- Guards three infrared lamps on top of a toy handset and leaves their light free upward.
- Datum: z = 0 lies 0.12 mm above the ledge in the housing's notch, up positive; the housing's seam is y = 0, its front toward -y; x = 0 is the middle.
- Lamps: 5 mm across, upright, at x = -9.5, 0 and 9.5, y = -16. Their flanges end at z = 0, their tips at z = 7.6.
- The notch is 34.1 mm wide and runs from the front to the seam. The ledge is only a border about 2 mm wide at the front and the sides, and ends at y = -12.5. At the front it is the top of the housing's front wall, which is 2 mm thick and has its inner face at y = -21.5. Inside it and behind it the notch is open into the housing and must be covered.
- Beside the notch the housing's top wall lies between z = -0.6 and 1.4.
- The part is laid in before the front housing closes over it. After that it must not pull out, and no tool or glue is wanted.
- 100,000 a year.

Light has to leave upward, so the hood is an open box and can be plain black ABS. It is 33.8 mm wide, which leaves 0.15 mm on each side of the notch, and 15.6 mm deep. Walls are 1.5 mm at their foot and the floor 1.6, with three 5.2 mm holes for the lamps. The upper edge is arched; at the middle it is 9.4 mm high at the back and slopes down to 7.9 at the front.

Two lugs and a hook hold it. The lugs drop below the floor and reach 2.5 mm out on each side, under the housing's top wall, so the closed housing keeps the hood from rising straight out, without screw or glue. Alone they would not be enough: they end 16.6 mm behind the front edge, and nothing stops the apron from dipping. A pull on the front edge would tip the hood up, and a push from behind would slide it about 5 mm forward, with only the lamps' leads to resist. So the floor has a hook at the middle of its front: a rib 8 mm wide from y = -20.5 to -19.3, down to z = -2.5, with a toe below z = -1.4 that reaches forward to y = -21.3. As the housing closes, a tongue on the inner face of its front wall slides in between floor and toe, and overlaps the toe by 0.6 mm. The front edge can then rise only about 0.3 mm, and the hood slide 0.2 mm forward. The front housing's designer is asked for this tongue: 9 mm wide, from z = -1.2 up to the ledge, and back to y = -20.7. Without it the hook would stop only the slide. A pocket for the toe would hold as well, but leave just 1 mm of a wall that shows. Behind the box a flat apron runs on to the seam and covers the rest of the opening.

The mould's parting steps down over the lugs, and its core forms the toe's top through a slot in the floor, 8.5 x 1.2 mm with edges at 3 degrees, so it needs no slide. Tongue and toe cover the slot from below.

The model, in OpenSCAD:

```openscad
// Emitter hood. An open box round the emitters; z points up, and y to the back.

$fn = 96;
eps = 0.01;

DRAFT = 0.7;  // degrees, on the box's walls; apron, lugs, hook and lamp holes are straight
SHUT_OFF = 3;  // degrees, on the edges of the slot over the hook's toe, where the mould's halves shut on each other
BAY_COVE = 0.75;
TOP_STEP = [25.4, 0.8];
HOOD_X = 16.9;
HOOD_Z = [8, 23.6];
HOOD_HIGH = 9.2;
HOOD_LUG = -0.3 - TOP_STEP[1];
HOOD_LUG_Y = [-7, -2];
HOOK_X = 4;  // half the front hook's width
HOOK_Y = [-20.5, -19.3];  // the front hook's rib
TOE_Y = -21.3;  // the toe's front; a tongue on the housing's front wall lies over it
TOE_TOP = -1.4;
EMITTERS_X = [-9.5, 0, 9.5];
EMITTER_Z = 16;

front = -HOOD_Z[1];
back = -HOOD_Z[0];
floor_top = 1.6;
apron_top = 2.1 - TOP_STEP[1];

// How far a drafted wall leans over a height.
function lean(height, draft = DRAFT) = abs(height) * tan(draft);

function arc(centre, r, from, to, steps = 24) =
    [for (i = [0:steps]) let (a = from + (to - from) * i / steps) centre + r * [cos(a), sin(a)]];

module block(xs, ys, zs) {
    translate([xs[0], ys[0], zs[0]])
        cube([xs[1] - xs[0], ys[1] - ys[0], zs[1] - zs[0]]);
}

// A block that spans xs and ys at its bottom, and is wider by e on each side at its top.
module drafted(xs, ys, zs, e) {
    wide = xs[1] - xs[0];
    deep = ys[1] - ys[0];
    translate([(xs[0] + xs[1]) / 2, (ys[0] + ys[1]) / 2, zs[0]])
        linear_extrude(zs[1] - zs[0], scale = [1 + 2 * e / wide, 1 + 2 * e / deep])
            square([wide, deep], center = true);
}

module rod(start, end, d) {
    way = end - start;
    translate(start)
        rotate([0, acos(way[2] / norm(way)), atan2(way[1], way[0])])
            cylinder(d = d, h = norm(way), $fn = 720);
}

// The drafted outside of the box, up to the given back.
module slab(to_back) {
    drafted([-HOOD_X, HOOD_X], [front, to_back], [0, HOOD_HIGH + 1], -lean(HOOD_HIGH + 1));
}

// The box's inside, rounded at its floor and its upright edges.
module well() {
    hull()
        for (z = [floor_top + BAY_COVE, HOOD_HIGH + 2]) {
            inset = 1.5 + BAY_COVE / cos(DRAFT) - lean(z - floor_top);
            for (x = [inset - HOOD_X, HOOD_X - inset], y = [front + inset, back - inset])
                translate([x, y, z])
                    sphere(BAY_COVE);
        }
}

// The fillet between the apron and the back wall.
module apron_cove() {
    z = apron_top + BAY_COVE;
    y = back - lean(z) + BAY_COVE / cos(DRAFT);
    intersection() {
        translate([-HOOD_X - 1, 0, 0])
            rotate([90, 0, 90])
                linear_extrude(2 * HOOD_X + 2)
                    polygon(concat(
                        arc([y, z], BAY_COVE, 180 + DRAFT, 270),
                        [[y, apron_top - eps],
                         [back - 0.3, apron_top - eps],
                         [back - 0.3, z - BAY_COVE * sin(DRAFT)]]));
        slab(0);
    }
}

// A lug's profile from a to b, with a fillet on both sides of its foot.
module rooted(a, b, low, r = BAY_COVE) {
    polygon(concat(
        [[a, low]],
        arc([a - r, -r], r, 0, 90),
        [[a - r, eps], [b + r, eps]],
        arc([b + r, -r], r, 90, 180),
        [[b, low]]));
}

module lug() {
    low = HOOD_LUG - 1.4;
    intersection() {
        rotate([90, 0, 0])
            linear_extrude(-back)
                rooted(HOOD_X - 1.5, HOOD_X + 1, low);
        translate([HOOD_X - 5, 0, 0])
            rotate([90, 0, 90])
                linear_extrude(5)
                    rooted(HOOD_LUG_Y[0], HOOD_LUG_Y[1], low);
    }
    block([HOOD_X - 1, HOOD_X + 2.5], HOOD_LUG_Y, [low, HOOD_LUG]);
}

difference() {
    union() {
        intersection() {
            difference() {
                slab(back);
                well();
            }
            rod([0, front - 5, HOOD_HIGH - 52], [0, back + 5, HOOD_HIGH - 49.5], 100);
        }

        // apron that closes the notch
        block([-HOOD_X, HOOD_X], [back - 0.5, -0.1], [0, apron_top]);
        apron_cove();

        // lugs that hook under the housing's top
        for (side = [0, 1])
            mirror([side, 0, 0])
                lug();

        // the front hook
        block([-HOOK_X, HOOK_X], [TOE_Y, HOOK_Y[1]], [HOOD_LUG - 1.4, eps]);
    }

    // the slot through which the mould's core forms the toe's top
    drafted([-HOOK_X - 0.1, HOOK_X + 0.1], [TOE_Y - 0.1, HOOK_Y[0]], [TOE_TOP, 2], lean(2 - TOE_TOP, SHUT_OFF));

    for (x = EMITTERS_X)
        translate([x, -EMITTER_Z, -eps])
            cylinder(d = 5.2, h = floor_top + 2 * eps);
}
```
